This is the fixed core of a 14 mm outrunner motor on a small quadcopter. Heights are from its underside.

It stands on a 2.1 mm plate and is held by three M1.4 × 4 screws from below, on a 6.6 mm circle at 60, 180 and 300°. It carries two ball bearings, 1.5 × 4 × 2 mm. The shaft's shoulder rests on the upper one at 6.0 mm, and a washer bears on the lower one at 0. The stator, bore 4.84 mm and 2.1 mm high, is bonded on with its underside at 3.8 mm. A ring-shaped terminal board, bore 5.8 mm, rests at 2.2 mm.

The stator passes on up to 4.8 mN m. Fitting or pulling off the propeller puts about 25 N along the axis, either way. Dry air, with some dust. We need 120,000 a year, as light as is practical.

Everything but the feet is round about one axis, so the base is turned from 6061-T6 bar in two chuckings; the feet are then milled, drilled and tapped.

The bearings sit at the very ends, flush at 0 and 6.0 mm, which puts their centres 4 mm apart. Their 3.99 mm seats end at shoulders, where the bore narrows to 3.2 mm. A push on the propeller lands on the upper shoulder and a pull on the lower one, so neither relies on the press fit.

The tube is 4.8 mm outside, which leaves 0.4 mm of wall round the upper bearing and 0.04 mm on the diameter for the stator's adhesive. A 5.6 mm collar stops the stator at 3.8 mm and centres the terminal board.

Three rounded feet, 2.9 mm wide, take the screws. At 2.2 mm high they give the terminal board its seat, and they hold the 1.9 mm of screw that comes through the plate without letting it out on top.

The part in CadQuery (millimetres):

```python
"""Motor base."""

import math
import cadquery as cq

BEARING_D = 4
BEARING_W = 2
BEARING_SEAT_D = BEARING_D - 0.01
SCREW_CIRCLE = 6.6
SCREW_D = 1.4
FEET = (60, 180, 300)
FOOT_W, FOOT_H, FOOT_FILLET = 2.9, 2.2, 1.1
COLLAR_D, TUBE_D, TUBE_TOP, TUBE_BORE = 5.6, 4.8, 6, 3.2
LEAD_IN = 0.1
STATOR_Z = 3.8


def turned(*points):
    """A section in the plane of x and z, revolved about z."""
    return cq.Workplane("XZ").polyline(points).close().revolve(360, (0, 0), (0, 1))


def make_feet():
    waist = COLLAR_D / 2 + 0.1
    feet = cq.Workplane("XY").circle(waist).extrude(FOOT_H).rotate((0, 0, 0), (0, 0, 1), FEET[0])
    foot = (
        cq.Workplane("XY")
        .center(SCREW_CIRCLE / 4, 0)
        .slot2D(SCREW_CIRCLE / 2 + FOOT_W, FOOT_W)
        .extrude(FOOT_H)
    )
    for angle in FEET:
        feet = feet.union(foot.rotate((0, 0, 0), (0, 0, 1), angle))
    return (
        feet.edges("|Z")
        .filter(lambda e: abs(math.hypot(e.Center().x, e.Center().y) - waist) < 1e-3)
        .fillet(FOOT_FILLET)
    )


def make_motor_base():
    seat, bore = BEARING_SEAT_D / 2, TUBE_BORE / 2
    tube = turned(
        (0, FOOT_H),
        (COLLAR_D / 2, FOOT_H),
        (COLLAR_D / 2, STATOR_Z),
        (TUBE_D / 2, STATOR_Z),
        (TUBE_D / 2, TUBE_TOP - LEAD_IN),
        (TUBE_D / 2 - LEAD_IN, TUBE_TOP),
        (0, TUBE_TOP),
    )
    # A bearing seat with a shoulder at each end
    seats = turned(
        (0, 0),
        (seat + LEAD_IN, 0),
        (seat, LEAD_IN),
        (seat, BEARING_W),
        (bore, BEARING_W),
        (bore, TUBE_TOP - BEARING_W),
        (seat, TUBE_TOP - BEARING_W),
        (seat, TUBE_TOP - LEAD_IN),
        (seat + LEAD_IN, TUBE_TOP),
        (0, TUBE_TOP),
    )
    screws = (
        cq.Workplane("XY")
        .polarArray(SCREW_CIRCLE / 2, FEET[0], 360, len(FEET))
        .circle(SCREW_D / 2)
        .extrude(FOOT_H)
    )
    return make_feet().union(tube).cut(seats).cut(screws)


result = make_motor_base()
```
